Turning a motor's rotation into a 4.4 mm pump stroke is this part's job, at 4,500 rpm and with up to 38 N on the rod. The shaft is 3.175 mm in diameter and projects 20 mm from the motor's face; a flat 1.2 mm from its axis covers the last 6 mm. The rod's mid-plane must run 9 mm from that face. Its ball bearing has a 10 mm bore, 5 mm width and a 12.9 mm inner ring, in a rod eye 7 mm wide. Rod and attached parts make about 26 g·mm of imbalance, which should be largely cancelled. There is room for 15 mm radius about the shaft, up to 13.5 mm beyond the rod's mid-plane. Annual quantity: 3,000.

I want weight in a small space and a good bearing seat, so I turn it from brass and mill the counterweight's outline. The journal stands 2.2 mm off the shaft's axis, half the stroke, and its thinnest wall is 1.2 mm. It is finished 0.004 mm over 10 mm for a light press. An 11.5 mm shoulder, 3 mm long, stops the inner ring and keeps the counterweight 2 mm clear of the rod eye. The counterweight is 6.5 mm thick and reaches 13.2 mm from the shaft. Its 284 mm² outline, centred 2.6 mm off the axis, gives about 41 g·mm. Journal and shoulder take back 13 and the bearing's inner ring about 5, which leaves 23 against the rod's 26. The bore steps down to 2.6 mm for its last millimetre, so the shaft's tip stops there and sets the rod's position. An M3 set screw bears on the flat.

The model, in OpenSCAD:

```openscad
// Eccentric. Z is the journal's axis and points toward the motor; the shaft's axis lies at x = -THROW,
// the rod's mid-plane at z = 5.5 and the motor's face at z = 14.5.

$fn = 96;

LEAD_IN = 0.3;
THROW = 2.2;
MOTOR_FACE = 9;
SHAFT_D = 3.175;
SHAFT_L = 20;
JOURNAL_D = 10;
BEARING_W = 5;
JOURNAL_FIT = 0.004;  // journal k5
SHAFT_PLAY = 0.02;
STOP_BORE = 2.6;
SHOULDER_D = 11.5;
SHOULDER_L = 3;
WEIGHT_R = 8;
WEIGHT_L = 5.2;
WEIGHT_T = 6.5;
WEIGHT_X = -BEARING_W / 2 - SHOULDER_L;
SHAFT_STOP = MOTOR_FACE - SHAFT_L - WEIGHT_X;  // pushed home on the shaft's tip, the eccentric sets the rod's mid-plane MOTOR_FACE from the motor's face

eps = 0.01;

// hub and counterweight
module weight() {
    translate([0, 0, -WEIGHT_T])
        linear_extrude(WEIGHT_T)
            hull()
                for (x = [-THROW - WEIGHT_L, -THROW])
                    translate([x, 0]) circle(WEIGHT_R);
}

// shoulder and journal, with a lead-in for the bearing
module journal() {
    r = (JOURNAL_D + JOURNAL_FIT) / 2;
    top = SHOULDER_L + BEARING_W;
    rotate_extrude()
        polygon([
            [0, -eps],
            [SHOULDER_D / 2, -eps],
            [SHOULDER_D / 2, SHOULDER_L],
            [r, SHOULDER_L],
            [r, top - LEAD_IN],
            [r - LEAD_IN, top],
            [0, top]
        ]);
}

difference() {
    union() {
        weight();
        journal();
    }
    translate([-THROW, 0, 0]) {
        translate([0, 0, -WEIGHT_T - eps])
            cylinder(d = STOP_BORE, h = WEIGHT_T + SHOULDER_L + BEARING_W + 2 * eps);
        translate([0, 0, SHAFT_STOP])
            cylinder(d = SHAFT_D + SHAFT_PLAY, h = SHOULDER_L + BEARING_W - SHAFT_STOP + eps);
        // M3 for the set screw
        translate([0, 0, -WEIGHT_T / 2])
            rotate([-90, 0, 0])
                cylinder(r = 1.5, h = WEIGHT_R + eps);
    }
}
```
